We need a tyre for a 1 kg tabletop robot that steers by driving its two wheels at different speeds and often turns on the spot.

- Wheel: rim 22 mm wide, 24 mm across at its edges and 24.3 mm in the middle, smooth, without flanges.
- The axle is 16 mm above the table.
- The housing leaves a radius of 17 mm round the axle and 23.9 mm between its side walls.
- Each tyre normally carries about 2.5 N, and 50 N when a child leans on the robot.
- Torque: 0.045 N m in running, 0.17 N m at most. The tyre must not creep round the rim.
- It should grip a smooth table and leave no marks.
- Fitted by hand, without glue. 60,000 a year.

Grip and a fit without glue both call for something soft and stretchy, so the tyre is injection moulded in TPE. Marking is to be tested on real table tops.

The bore is 23.4 mm, so the rim stretches it by about 3%. At a modulus of 3 MPa on 76 mm² of section, that is 7 N of hoop pull. With a friction of 0.5 on the rim it holds 2π x 7 N x 0.5 x 12 mm = 0.26 N m when new, above the 0.17 asked. TPE relaxes under a lasting stretch and may lose half of that in time, which leaves 0.13 N m. The load on the tyre makes up for it: at a friction of 1, the table can only take 0.17 N m from the tyre when 0.17 N m / 16 mm = 10.6 N presses on it, and that adds 0.5 x 10.6 N x 12 mm = 0.06 N m at the rim. Together they hold 0.19 N m, which is little to spare, so creep is to be tested on aged tyres.

The tread is 32 mm across at its middle and crowned to a 25 mm radius, down to 26.9 mm at the edges. The tyre then touches in a narrow band, where a flat 22 mm tread would scrub at every turn on the spot. Rubber is 4.3 mm thick at the middle and 1.75 mm at the edge.

Stretching adds about 0.3 mm to the radius, which still leaves 0.7 mm to the housing. The robot stands that much higher on its tyres.

The part in build123d (millimetres):

```python
"""Tyre."""

import math
from build123d import *

TYRE_D, TYRE_W, TYRE_CROWN = 32, 22, 25
TYRE_BORE = 23.4


def crown(r, wide, curve):
    """Radius at the edge of a crowned tread."""
    return r - curve + math.sqrt(curve**2 - wide**2 / 4)


r, half = TYRE_D / 2, TYRE_W / 2
edge = crown(r, TYRE_W, TYRE_CROWN)
with BuildPart() as tyre:
    with BuildSketch(Plane.XZ):
        with BuildLine():
            ThreePointArc((edge, -half), (r, 0), (edge, half))
            Polyline((edge, half), (TYRE_BORE / 2, half), (TYRE_BORE / 2, -half), (edge, -half))
        make_face()
    revolve(axis=Axis.Z)

result = tyre.part
```
